Close the hole through which a hex key reaches the lever's set screw on a bath mixer. The hole is 5 mm across, in the back wall of a plated zinc lever. That wall is 1.8 mm thick, and behind it 8 mm is free before the screw.

The cap must go in by thumb, stay in through years of wiping and splashing with warm water, and come out again with a fingernail when the lever has to be taken off. Its colour should sit quietly beside satin nickel. It carries no load. 30,000 a year.

A hard plug would need a close fit in a plated hole, and plating thickness varies. A soft one takes up the difference, so I mould it in grey TPE.

The shank is 5.4 mm across and squeezes into the 5 mm hole. It is 3.5 mm long: 1.8 mm fills the wall, and the remaining 1.7 mm swells out again behind it and holds the cap. A 3 mm bore up the shank leaves a 1.2 mm wall, which folds inward easily under the thumb. A 0.4 mm chamfer leads it in.

The head is 7 mm across and 1 mm thick, so it covers the hole's edge by 1 mm all round and gives a fingernail something to lift. The mould parts under the head, where the line is hidden against the lever.

The model, in CadQuery:

```python
"""Screw cap."""

import cadquery as cq

ACCESS_D = 5  # the key hole in the lever's back wall
CAP_D, CAP_T, CAP_L, CAP_SHANK = 7, 1, 3.5, 5.4  # soft plug that swells out behind the key hole

shank = cq.Workplane("XY").circle(CAP_SHANK / 2).extrude(-CAP_L)

cap = (
    cq.Workplane("XY")
    .circle(CAP_D / 2)
    .extrude(CAP_T)
    .union(shank)
    .faces("<Z or >Z")
    .edges()
    .chamfer(0.4)
    .faces("<Z")
    .workplane()
    .hole(ACCESS_D - 2, CAP_L)
)

result = cap
```
